Two lead batteries, each 181 x 77 mm and 6.3 kg, stand side by side 8 mm apart in a robot's side compartment, and must not shift when it hits a kerb. Their cases may be 1 mm oversize. This part holds them by the foot, against 370 N from any side. It rests on two 25 mm wide bars centred 45 mm either side of the pack's middle, which have M4 threads at ±53 mm; M6 hold-down rods rise at ±45 mm between the batteries. The compartment leaves 101 mm lengthwise and 88 mm sideways from the pack's middle.

The tray is 2 mm 5052, laser-cut, with all four edges bent up on a 2 mm radius. The corners stay open, so there is no welding.

Its flat base is 181 x 162 mm, exactly the pack's footprint. The bends begin outside it, so the batteries stand flat and not on a radius, and the lips keep 2 mm of play for an oversize case. Outside, it measures 189 x 170 mm and fits the compartment.

The lips are 18 mm high. If 370 N pushed at the very top of a 162 mm lip, the bend would see about 58 MPa, so 2 mm is enough.

All holes lie on the centre line, in the gap between the batteries: two of 6.6 mm for the rods and two of 4.5 mm for the M4 screws. The screw heads fit that gap, so nothing sits under a battery.

The model, in FreeCAD:

```python
"""Battery tray. Screwed to the bearers: its four lips take the pack's sideways load, so that the clamp only holds it down."""

import math
import FreeCAD as App
import Part
from FreeCAD import Vector

CLEAR = {2.5: 2.9, 3: 3.4, 4: 4.5, 5: 5.5, 6: 6.6, 8: 9}
BATTERY = (181, 77, 167)
BATTERY_GAP = 8
PACK_LIP = 18
PACK_R = 2
PACK_SCREW = 8
PACK = (BATTERY[0], 2 * BATTERY[1] + BATTERY_GAP)
TRAY_T = 2
CLAMP_ROD_X = 45
SIDES = (-1, 1)


def fold(a, b, outline, t, r):
    """A square bend along the edge a to b of a sheet on z = 0, and its flange: corners as (along the edge, height)."""
    a, b = Vector(*a, 0), Vector(*b, 0)
    way = (b - a).normalize()
    out = Vector(way.y, -way.x, 0)

    def at(along, outward, height):
        return a + way * along + out * outward + Vector(0, 0, height)

    c = math.sqrt(0.5)
    bend = Part.Wire([
        Part.Arc(at(0, 0, 0), at(0, (r + t) * c, (r + t) * (1 - c)), at(0, r + t, r + t)).toShape(),
        Part.LineSegment(at(0, r + t, r + t), at(0, r, r + t)).toShape(),
        Part.Arc(at(0, r, r + t), at(0, r * c, r + t - r * c), at(0, 0, t)).toShape(),
        Part.LineSegment(at(0, 0, t), at(0, 0, 0)).toShape(),
    ])
    bend = Part.Face(bend).extrude(b - a)
    points = [at(u, r + t, h) for u, h in outline]
    flange = Part.Face(Part.makePolygon(points + points[:1])).extrude(out * -t)
    return bend.fuse(flange).removeSplitter()


PACK_TRAY_HOLES = [((s * x, 0), d) for x, d in ((CLAMP_ROD_X, CLEAR[6]), (CLAMP_ROD_X + PACK_SCREW, CLEAR[4])) for s in SIDES]
PACK_CORNERS = [(a * PACK[0] / 2, b * PACK[1] / 2) for a, b in ((1, 1), (-1, 1), (-1, -1), (1, -1))]

tray = Part.makeBox(PACK[0], PACK[1], TRAY_T, Vector(-PACK[0] / 2, -PACK[1] / 2, 0))
for at, d in PACK_TRAY_HOLES:
    tray = tray.cut(Part.makeCylinder(d / 2, TRAY_T, Vector(*at, 0)))
folds = []
for a, b in zip(PACK_CORNERS, PACK_CORNERS[1:] + PACK_CORNERS[:1]):
    length, foot = math.dist(a, b), PACK_R + TRAY_T
    folds.append(fold(a, b, [(0, foot), (length, foot), (length, PACK_LIP), (0, PACK_LIP)], TRAY_T, PACK_R))

result = tray.multiFuse(folds).removeSplitter()
Part.show(result)
```
